Side guides on a pan conveyor are set by hand. Each hangs on level rods that slide through a piece on top of an upright post; design that piece. Datum: the post's top end, on its axis.

- Post: 12 mm rod from below, with a 4 mm cross hole, along the belt, 10 mm under its end.
- Sliding rod: 12 mm, level, square to the belt, its axis 12 mm above the datum and crossing the post's.
- A hand knob with an M8 x 15 mm stud comes from above and locks the rod.
- A hand may lean on the guide with 100 N, 131 mm from the post.
- The locking thread must stand daily use.
- Wet; 240 a year.

Crossing bores and a nut pocket would take several set-ups to machine. Printed in PA12 powder they cost nothing extra, and 240 a year does not ask for a mould.

The block is 32 mm square and 58 mm high, which leaves about 10 mm of wall on both sides of each rod. A hand's 100 N at 131 mm makes 13 N m. Over the 32 mm long bore that is about 600 N near each end.

The post enters 30 mm deep, the first 4 mm in a round boss under the block, and a 4 mm pin through both keeps it from turning or lifting off. The post's bore is 12.3 mm: at 12.1 mm, closer than powder printing holds, the post might not go in without reaming. The 0.3 mm of play over 30 mm lets the guide, 131 mm out, rise or fall by about 1.3 mm each way, but hardly move toward the pans.

A thread in nylon would wear, so a side slot takes a square M8 stainless nut, 16 x 16 x 4 mm, just above the rod, under 9 mm of material. The sliding bore is 12.3 mm, to run freely as printed.

CAD program (CadQuery, mm):

```python
"""Cross block. The origin is on the post's axis at the block's underside, 26 mm below the post's top end; x runs along the belt."""

import cadquery as cq

CLEAR = {3: 3.4, 4: 4.5, 5: 5.5, 6: 6.6, 8: 9, 10: 11}  # clearance holes
ROD_D = 12
GUIDE_Z = 1080
POST_TOP = 1068
POST_PIN = (4, 30)
POST_PIN_Z = 1058
BLOCK = 32
BLOCK_R = 3
BLOCK_BOTTOM = 1042
BLOCK_TOP = 1100
BLOCK_BOSS = (20, 4)
PRINTED_BORE, PLATE_NUT, NUT_SET = ROD_D + 0.3, (16, 4), ROD_D / 2 + 1  # each knob has a square M8 nut, captive in a slot by the rod


def nut_slot(rod):
    """For a knob along z, over a rod at this height; the nut slides in from +x."""
    side, thick = PLATE_NUT[0] + 0.4, PLATE_NUT[1] + 0.3
    return (
        cq.Workplane("XY", origin=(-side / 2, 0, rod + NUT_SET - 0.3))
        .box(2 * side, side, thick, centered=(False, True, False))
    )


rod, top, (boss, drop) = GUIDE_Z - BLOCK_BOTTOM, BLOCK_TOP - BLOCK_BOTTOM, BLOCK_BOSS
rod_bore = cq.Workplane("XZ", origin=(0, 0, rod)).circle(PRINTED_BORE / 2).extrude(BLOCK / 2, both=True)
pin_hole = (
    cq.Workplane("YZ", origin=(0, 0, POST_PIN_Z - BLOCK_BOTTOM))
    .circle((POST_PIN[0] + 0.2) / 2)
    .extrude(BLOCK / 2, both=True)
)

result = (
    cq.Workplane("XY")
    .box(BLOCK, BLOCK, top, centered=(True, True, False))
    .edges("|Z")
    .fillet(BLOCK_R)
    .faces(">Z")
    .edges()
    .fillet(2)
    .faces("<Z")
    .workplane(origin=(0, 0, 0))
    .circle(boss / 2)
    .extrude(drop)
    .faces(">Z")
    .workplane(origin=(0, 0, top))
    .hole(CLEAR[8], top - rod)
    .faces("<Z")
    .workplane(origin=(0, 0, -drop))
    .hole(PRINTED_BORE, POST_TOP - BLOCK_BOTTOM + drop)  # the post goes in as printed
    .cut(rod_bore)
    .cut(nut_slot(rod))
    .cut(pin_hole)
)
```
